M8 bolts pass right through the hollow frame rails of an amphibious rover, to hold its brace brackets and its sounder lift. Something is needed inside the rail at each bolt.

- Rail: welded aluminium box, 38 mm across the bolt, 3 mm walls.
- The bolt must pass freely and be tightened fully without drawing the rail's walls together.
- Water must not enter the rail at the bolt.
- A bracket lies flat on one face of the rail; the nuts bear on the other.
- Neighbouring bolts are as close as 38 mm.
- 240 a year, fitted while the frame is being welded.

A bolt tightened across an empty box only pulls its 3 mm walls inward, and the joint never gets tight. A tube between the two faces carries the clamping force instead.

I saw it from 6061-T6 tube, the same alloy as the rail, so that it can be welded in at both faces. Those welds also close the rail against water. The bore is 9 mm, the normal clearance for M8. The outside is 16 mm, which leaves a 3.5 mm wall and 137 mm2 of metal under the bolt's load. With bolts 38 mm apart, 22 mm of rail stays between two sleeves.

The welds set that outside, for they soften so short a tube from 276 MPa yield to about 115. A stainless M8 tightened fully pulls about 11.5 kN, which is 84 MPa in 137 mm2. A 13 mm tube would have only 69 mm2, and yield under 167 MPa. I ask the rails' designer for holes of 16.25 mm to take the sleeve. A bare nut would still sink into the softened end, so I ask the designers of the brackets and the lift for a plain M8 washer under each nut, and bolts 60 mm long to suit.

The length is 38 mm, flush with both faces, so bracket and washers sit flat once the welds are dressed. There is nothing to machine beyond the saw cuts.

The part in OpenSCAD (millimetres):

```openscad
// Small rail sleeve.

$fn = 96;

bore = 9;        // M8 clearance hole, ISO 273 medium
outside = 16;    // a tube of this size is welded in wherever a bolt crosses a hollow rail; for M8 it bears the full clamping force though the welds soften it
RAIL_WIDE = 38;
eps = 0.01;

difference() {
    cylinder(d = outside, h = RAIL_WIDE, center = true);
    cylinder(d = bore, h = RAIL_WIDE + 2 * eps, center = true);
}
```
